Petrol is poured into a fogger's tank through this filler, and a screw cap seals it. The tank's lid is 2 mm stainless sheet with a 33.2 mm hole; taking its top as zero, the cap's gasket seats at 76 mm, and the casing's top lies at 8 mm. A notch in that top's rear corner clears the filler: it has one edge ahead of the filler and one beside it, each 23 mm from the filler's axis, and is open on the other two sides. The tank slides in from the rear with its filler on. The cap has a 36 × 2 mm thread that reaches 24 mm below the gasket's seat. Its flat gasket measures 33 mm outside and 27 mm inside. The filler sees petrol, engine vibration and the hand torque of the cap, and must not leak at the lid. Fifty are needed each year.

Thread, sealing face and lid joint must all be square to each other, so I turn the neck in one piece from stainless 304. The tank's lid is stainless too, and the two are TIG welded.

A 33 mm spigot, 2 mm long, fills the lid's hole and ends flush with its underside. The 36 mm body rests on top, which sets the height without a fixture.

The bore is 29 mm, wide enough for a filling spout. It leaves 3.5 mm of wall before the thread is cut. At the mouth the outside steps down to 33 mm by a short cone. This guides the cap onto its thread and leaves a flat rim 2 mm wide, which lies wholly under the 3 mm wide gasket.

The body stands in the casing's notch with 5 mm free to each of its two edges, and enters it from the open rear.

The part in OpenSCAD (millimetres):

```openscad
// Tank neck.

$fn = 96;

BODY_T = 2;
NECK_D = 36;
NECK_H = 76;
NECK_SPIGOT_D = 33;

NECK_PROFILE = [
    [14.5, -BODY_T],
    [NECK_SPIGOT_D / 2, -BODY_T],
    [NECK_SPIGOT_D / 2, 0],
    [NECK_D / 2, 0],
    [NECK_D / 2, NECK_H - 6],
    [16.5, NECK_H - 4.5],
    [16.5, NECK_H],
    [14.5, NECK_H]
];

rotate_extrude()
    polygon(NECK_PROFILE);
```
